The robot's outer shell slides on from the front, moving aft. When its rear panel is off, something on the chassis must carry the shell's tail at each side. Please design that support.

Datum: floor level, midway between the drive wheels; x aft, y sideways. The chassis plate is 4 mm steel with its top at z = 104 and its edge at y = 177.5. A flat ledge inside each shell wall comes to rest at z = 162, from x = 180 to 220 and y = 161 to 175. The shell's rear flange passes over the same place with its lower edge at z = 165. While it is being slid on, the tail may hang 6 mm low.

Each side bears 9 N at rest. Allow 100 N sideways at the top from a careless hand. Indoors, some damp. 400 a year.

The part has to reach from the plate at 104 to the ledge at 162, so it is 58 mm high. A flat piece of 4 mm S235 standing on edge does this without a bend. It is laser cut, tumbled, welded to the plate and coated with it.

It is 30 mm long. With 100 N sideways at the top, the foot sees 100 × 58 = 5,800 N mm on a section of 30 × 4² / 6 = 80 mm³, or 73 MPa, well under the steel's 235.

The front top corner is cut back 12 mm long and 8 mm high. A tail that hangs 6 mm low meets this ramp and climbs it as the shell moves aft. The three upper corners are rounded 3 mm so they do not dig into the coating of the ledge. About 14 mm of flat top remains to bear 9 N. With the tail level, the top stays 3 mm below the passing flange. With the tail 6 mm low, the flange's edge comes at z = 159, so it too meets the ramp and rides over the top before the ledge arrives.

The model, in CadQuery:

```python
"""Shell rest. The origin is the middle of its foot, on the plate's top: x = 200, y = 168 or -168, z = 104 from the brief's datum. The ramp faces forward, to -x."""

import cadquery as cq

REST_Z = 162
REST_L = 30
REST_T = 4
REST_RAMP = (12, 8)
PLATE_Z = 100
PLATE_T = 4
FLOOR_Z = PLATE_Z + PLATE_T

half, h = REST_L / 2, REST_Z - FLOOR_Z
rest = (
    cq.Workplane("XZ")
    .polyline([(-half, 0), (half, 0), (half, h), (REST_RAMP[0] - half, h), (-half, h - REST_RAMP[1])])
    .close()
    .extrude(REST_T / 2, both=True)
    .edges("|Y and (not <Z)")
    .fillet(3)
)

result = rest
```
